The carriage of an overhead track is built on a hollow extruded aluminium plate, sawn at both ends. Caps close the open ends against spatter and hide the saw cut. Two caps share each end, meeting at the plate's middle.

- Plate end: 168 × 21 mm, corner radius 2 mm, with a T-slot in each narrow side.
- Hollows, all 13 mm high with 2 mm corners, by distance of their centres from the plate's middle: 0 (10 mm wide), 20.5 (7 mm wide) and 66.5 (17 mm wide), alike on both sides.
- One design must serve all four places.
- Room: up to 3 mm beyond the plate's end.
- It must stay in without tools or screws as the carriage moves.
- 240 a year.

The section is the same on both sides of its middle, so one cap turned round fits every place. It is printed in PA12: 240 a year is few for a mould with two hollow plugs, and printing needs no draft.

The cover plate is 2 mm thick, 83.8 mm long and 21 mm high. It stops 0.2 mm short of the plate's middle, so two caps never push each other out. Its outer edges are chamfered 0.5 mm.

Two plugs, 8 mm long, enter the hollows at 20.5 and 66.5 mm. The middle hollow is only covered, since the two caps share it. With the plugs 46 mm apart the cap cannot turn. They are hollow, with walls of 1.25 mm, so that they can give.

Four ribs on each plug stand 0.6 mm proud of it at the root, which is 0.35 mm past the hollow's wall, and taper off toward the tip. They are meant to be crushed on the way in and to take up the scatter of both print and extrusion.

To leave that to the ribs, the plugs themselves are 0.5 mm narrower and lower than the hollows. That allows for 0.2 mm of scatter in the print and 0.3 mm in the extrusion. Plugs of the hollows' own size would be up to 0.5 mm too large, and jam at their corners, which do not give. In the loosest pair the ribs still bite 0.1 mm a side at the root.

The part in CadQuery (millimetres):

```python
"""Plate cap."""

import cadquery as cq

GRID = 21  # pitch of the profiles' slots
CAP_T, CAP_PLUG = 2, 8
RIB_R, RIB_PROUD = 1, 0.35  # crush ribs on the printed plugs
PLATE_L = 8 * GRID
PLATE_T = GRID
PLATE_CELLS, PLATE_CELL_H = ((0, 10), (20.5, 7), (66.5, 17)), 13  # place and width of the hollows
CELL_PLAY = 0.5  # the plugs are this much smaller than the hollows, for the scatter of print and extrusion
UP = (True, True, False)


def crush_ribs(points, length, taper=RIB_R / 2):
    """Tapered ribs along z, on a plug's sides."""
    rib = cq.Solid.makeCone(RIB_R, RIB_R - taper, length)
    return cq.Workplane("XY").pushPoints(points).eachpoint(rib, combine=False)


def rib_points(width, height, x=0.0, proud=RIB_PROUD):
    """The middles of a plug's four sides."""
    u, v = (size / 2 + proud - RIB_R for size in (width, height))
    return [(x + u, 0), (x, v), (x - u, 0), (x, -v)]


cap = (
    cq.Workplane("XY", origin=(PLATE_L / 4 + 0.1, 0, -CAP_T))
    .box(PLATE_L / 2 - 0.2, PLATE_T, CAP_T, centered=UP)
    .edges("|Z")
    .fillet(1.5)
    .faces("<Z")
    .edges()
    .chamfer(0.5)
)

for x, width in PLATE_CELLS[1:]:  # hollow plugs
    hollow = (
        cq.Workplane("XY", origin=(x, 0, 0))
        .box(width - 3, PLATE_CELL_H - 3, CAP_PLUG, centered=UP)
        .edges("|Z")
        .fillet(1)
    )
    plug = (
        cq.Workplane("XY", origin=(x, 0, 0))
        .box(width - CELL_PLAY, PLATE_CELL_H - CELL_PLAY, CAP_PLUG, centered=UP)
        .edges("|Z")
        .fillet(2 - CELL_PLAY / 2)
        .faces(">Z")
        .edges()
        .chamfer(0.5)
        .cut(hollow)
    )
    cap = cap.union(plug).union(crush_ribs(rib_points(width, PLATE_CELL_H, x), CAP_PLUG - 1))

result = cap
```
